A finger lifts and swings this pin to work a basin mixer.

- It is fixed in a round handle drum, 40 mm in diameter, and points straight out from the drum's axis.
- The drum has an 8.0 mm bore, 5 mm deep from its surface, followed by an M6 × 0.75 thread 9.2 mm deep. The valve's post lies 7 mm beyond the bore's floor and must not be touched.
- The tip must lie 60 to 80 mm from the drum's axis.
- Load: 90 N at the tip, in any direction, without a permanent bend.
- It must not work loose, and no fixing may show.
- Wet hands and cleaning agents; brushed gold finish.
- 20,000 a year.

A thread alone would be the simple way to fix the pin, but it is too weak. At 90 N, a 5 mm neck at the drum's surface would see 90 × 49 / 12.3 mm³ = 360 MPa, beyond the yield of 304.

So the pin keeps nearly its full section inside the drum. A 7.96 mm shank, 5 mm long, sits in the 8.0 mm bore and takes the bending. At the drum's surface the stress is 89 MPa (90 × 49 / 49.5 mm³). The M6 stud only holds the pin in, with thread locker.

The stud is 6 mm long, which leaves 1 mm to the post. A 5 mm neck behind its thread gives the tool room to run out and lets the shank seat fully.

The lever is turned from 8 mm 304 bar, with shank and stud cut in one chucking. Its tip is 69 mm from the axis, and the end has a 0.3 mm chamfer.

The part in CadQuery (millimetres):

```python
"""Lever. z = 0 is the shank's inner end, on the bore's floor 15 mm from the drum's axis; +z points to the tip."""

import cadquery as cq

EDGE = 0.3  # broken edges
COLUMN_D = 40
LEVER_D = 8
LEVER_REACH = 69
SHANK_D, SHANK_L = 7.96, 5  # the lever's whole section sits in a close bore, which takes the bending
STUD_M = 6
STUD_L = 6
STUD_NECK_D = 5
STUD_NECK_L = 1.3
STUD_LEAD = 0.5
LEVER_ROOT = COLUMN_D / 2 - SHANK_L
LEVER_L = LEVER_REACH - LEVER_ROOT


lever = (
    cq.Workplane("XY")
    .circle(SHANK_D / 2)
    .extrude(SHANK_L)
    .faces(">Z")
    .workplane()
    .circle(LEVER_D / 2)
    .extrude(LEVER_L - SHANK_L)
    .faces(">Z")
    .edges()
    .chamfer(EDGE)
    .faces("<Z")
    .workplane()
    .circle(STUD_NECK_D / 2)
    .extrude(STUD_NECK_L)
    .faces("<Z")
    .workplane()
    .circle(STUD_M / 2)
    .extrude(STUD_L - STUD_NECK_L)
    .faces("<Z")
    .edges()
    .chamfer(STUD_LEAD)
)

result = lever
```
